One latch must hold two battery modules in an underwater vehicle and let a gloved hand free both at once. Datum: the frame's aft face, on the latch's axis.

- The modules' lids lie on that face: flanges 88 mm across and 5 mm thick, centred 45 mm to either side and 29.5 mm below the axis.
- The latch turns on a 6 mm shoulder screw, whose 10 mm head has its underside 29.7 mm from the face. The screw goes in from behind.
- A spring, 8.4 mm outside and 37 mm long when free, 2 N/mm, sits round the screw under its head and presses the latch home.
- A cover's outer face lies at 101.65 mm, with a 15.8 mm round opening on the axis that runs out below into a wide window.
- The round hull, 152.4 mm across, stands 19.65 mm out of the face above the latch. Its underside lies 15.3 mm above the axis.
- Each module pushes with 22 N when the vehicle stands on end.
- It must not work loose by vibration. Seawater. 60 a year.

Sixty a year and a shape with a deep stepped bore suit sintered nylon, which needs no tool and doesn't corrode.

A lobe of 14.5 mm radius spans 150° and bears on both flanges. The flanges come within 9.8 mm of the axis, so it overlaps them by 4.7 mm. Turned half round, only the 15 mm stem faces them, and both modules slide out. The lobe then lies under the hull with 0.8 mm to spare, so it can't be made much larger.

To stop it turning by itself, a dog under the lobe reaches 3.6 mm down between the flanges, with 0.4 mm of play. The latch lifts 4 mm before its inner step meets the screw's head, just enough to clear the dog.

The spring's seat lies 7 mm from the face, so it is 22.7 mm long when fitted and presses with about 28 N. Two modules push with 44 N, but keep the dog between them.

The stem runs to 122 mm, past the cover, and ends in a wing with a bead to pull on.

The part in OpenSCAD (millimetres):

```openscad
/* Latch. Captive on a shoulder screw in the aft rib (z = 0). With its wing down, its spring presses its lobe on both battery lids, and its dog lies between their flanges, so that it can't turn.

Pulled aft by the wing's bead, the dog clears them, and half a turn frees the modules. Modules that push it aft go with it, and keep the dog between them. */

$fn = 96;
eps = 0.01;

INSERT_SINK = 0.3;
NOSE_SCREW = [0, -42.5];
BATTERY_X = 45;
BATTERY_Z = -72;
LID_D = 88;
LID_T = 5;
LATCH_Z = NOSE_SCREW[1];
LATCH_STEM = [15, 10.6];
LATCH_GAP = 1.4;
LATCH_L = 122;
LATCH_LIFT = 4;
LOBE_R = 14.5;
LOBE_T = 8;
LOBE_ANGLE = 150;
DOG_PLAY = 0.4;
LATCH_WING = [5, 20, 17];
LATCH_BEAD = [11, 4];
SPRING_SEAT = 7;
SPRING_ROOM = 8.8;
SHOULDER_SCREW = [5, 9.5, 6, 30, 10, 4.5];  // ISO 7379: thread, shoulder and head, each with its length
LEFT_RIGHT = [-1, 1];

LATCH_SEAT = SHOULDER_SCREW[3] - INSERT_SINK;

thick = LATCH_WING[0];
reach = LATCH_WING[1];
long = LATCH_WING[2];

function polar(radius, angle) = [radius * cos(angle), radius * sin(angle)];

module boss(d, z0, z1) {
    translate([0, 0, z0])
        cylinder(d = d, h = z1 - z0);
}

// A chamfer at the mouth of a bore that runs up from z.
module lead_in(d, z, size = 0.5) {
    translate([0, 0, z - eps])
        cylinder(r1 = d / 2 + size + eps, r2 = d / 2 - size, h = 2 * size + eps);
}

module lobe() {
    intersection() {
        polygon([
            [0, 0],
            polar(2 * LOBE_R, 270 - LOBE_ANGLE / 2),
            [0, -4 * LOBE_R],
            polar(2 * LOBE_R, 270 + LOBE_ANGLE / 2)
        ]);
        circle(LOBE_R);
    }
}

module dog() {
    difference() {
        translate([0, 0, LATCH_GAP])
            linear_extrude(LID_T + LOBE_T - LATCH_GAP)
                lobe();
        for (sx = LEFT_RIGHT)
            translate([sx * BATTERY_X, BATTERY_Z - LATCH_Z, 0]) {
                boss(LID_D + 2 * DOG_PLAY, 0, LID_T, $fn = 360);
                lead_in(LID_D + 2 * DOG_PLAY, LATCH_GAP, $fn = 360);
            }
    }
}

module wing() {
    rotate([90, 0, 0])
        linear_extrude(reach) {
            translate([-thick / 2, LATCH_L - long])
                square([thick, long]);
            hull()
                for (sx = LEFT_RIGHT)
                    translate([sx * (LATCH_BEAD[0] - LATCH_BEAD[1]) / 2, LATCH_L - LATCH_BEAD[1] / 2])
                        circle(d = LATCH_BEAD[1]);
        }
}

difference() {
    union() {
        dog();
        boss(LATCH_STEM[0], LATCH_GAP, LATCH_L);
        wing();
    }
    boss(LATCH_STEM[1], LATCH_SEAT - LATCH_LIFT, LATCH_L + eps);
    boss(SPRING_ROOM, SPRING_SEAT, LATCH_L + 2 * eps);
    boss(SHOULDER_SCREW[2] + 0.3, 0, LATCH_L + 3 * eps);
}
```
